A short hexagon shaft in a gearbox could slide along its axis. This part fixes it, in the gap between a pulley and the bearing above.

- Shaft: stainless steel hexagon, 6.92 across flats, turning at up to 870 rpm.
- Below, at z = 0: the flat top of the pulley, with a metal bush 14 across flats round the shaft.
- Above, at z = 9.1: the bearing. Its inner ring is 10.6 across and turns with the shaft. Everything beyond 12 across stands still and must not be touched.
- The stack must keep a little end play.
- Axial load: the shaft's weight and knocks, under 10 N.
- It must come off with a hexagon key.
- Needed: 4 a year.

With under 10 N to hold, one set screw on a flat of the shaft is enough. The part is turned from 6061-T6 bar, and a 7 mm hexagon is broached through it.

The body is 15 across and 8 long. Between a flat and the outside this leaves 4 mm of metal for the M4 thread, so an M4 x 4 screw ends about level with the surface. The thread sits at mid-length.

A land 10.5 across and 0.8 high faces the bearing. It can meet only the inner ring, and the wider body stays clear of the parts that stand still. The total of 8.8 leaves 0.3 of the 9.1 gap as end play. Lead-ins at both ends of the bore help it onto the shaft.

CAD program (CadQuery, mm):

```python
"""Collar."""

import math

import cadquery as cq

CHAMFER, LEAD_IN = 0.3, 0.7
HEX = 7
LAND_D, LAND = 10.5, 0.8  # it meets the bearing's inner ring only
SET_SCREW_ANGLE = 30  # onto a flat of the shaft
COLLAR_D, COLLAR_T = 15, 8


def lead_in(across_flats, z, way):
    """The cone that opens a hexagon bore at z, narrowing along way."""
    mouth = across_flats / 2 + LEAD_IN
    return (
        cq.Workplane("XZ")
        .polyline([(0, z), (mouth, z), (mouth - 1, z + way), (0, z + way)])
        .close()
        .revolve(360, (0, 0), (0, 1))
    )


def hex_bore(across_flats, z0, z1):
    """A hexagon bore with a lead-in at each end."""
    return (
        cq.Workplane("XY", origin=(0, 0, z0))
        .polygon(6, across_flats / math.cos(math.radians(30)))
        .extrude(z1 - z0)
        .union(lead_in(across_flats, z0, 1))
        .union(lead_in(across_flats, z1, -1))
    )


def radial_hole(d, z, angle):
    """A tapped hole from the bore outward."""
    return (
        cq.Workplane("YZ", origin=(0, 0, z))
        .circle(d / 2)
        .extrude(COLLAR_D / 2 + 1)
        .rotate((0, 0, 0), (0, 0, 1), angle)
    )


collar = cq.Workplane("XY").circle(COLLAR_D / 2).extrude(COLLAR_T).edges("%CIRCLE").chamfer(CHAMFER)
land = (
    cq.Workplane("XY", origin=(0, 0, COLLAR_T))
    .circle(LAND_D / 2)
    .extrude(LAND)
    .faces(">Z")
    .edges()
    .chamfer(CHAMFER)
)

result = (
    collar.union(land)
    .cut(hex_bore(HEX, 0, COLLAR_T + LAND))
    .cut(radial_hole(4, COLLAR_T / 2, SET_SCREW_ANGLE))
)
```
